- Holds a guard's mounting bar clear of the ribs on a lathe's headstock cover.
- Datum: the axis of the M12 bolt that clamps bar and riser to the cover.
- Below: a flat seat, 70 mm square, centred on the bolt. Ribs up to 6 mm high surround it.
- Above: a flat bar 63.5 mm wide with a 13.5 mm slot along its length. Its underside must clear the ribs by at least 1 mm.
- Load: the bolt's clamping force, and 75 N m that tries to tip the bar along its length.
- Wet with coolant. Two to a guard, 800 a year.

This is a plain packing block, so the cheapest form is a slice of flat bar with one drilled hole. At 8 mm thick it lifts the mounting bar 2 mm above the tallest rib.

It is as wide as the bar, 63.5 mm, so both sides of the bar's slot are supported, and it fits the 70 mm seat. Along the bar it is 44 mm long. Tipping about its edge, 22 mm from the bolt, 75 N m asks for 3.4 kN of clamping, which an M12 bolt gives easily. The hole is 13.5 mm, normal clearance for M12.

Aluminium 6061-T6 stands the coolant without a coating; tumbling takes off the sawn edges.

CAD program (FreeCAD, mm):

```python
"""Riser."""

import FreeCAD as App
import Part
from FreeCAD import Vector

CLEAR = {4: 4.5, 5: 5.5, 6: 6.6, 8: 9, 12: 13.5}  # clearance holes, ISO 273
BAR_W = 63.5
RISER_L, RISER_T = 44, 8

riser = Part.makeBox(BAR_W, RISER_L, RISER_T, Vector(-BAR_W / 2, -RISER_L / 2, -RISER_T))
hole = Part.makeCylinder(CLEAR[12] / 2, RISER_T + 2, Vector(0, 0, -RISER_T - 1))
riser = riser.cut(hole)

result = riser
Part.show(result)
```
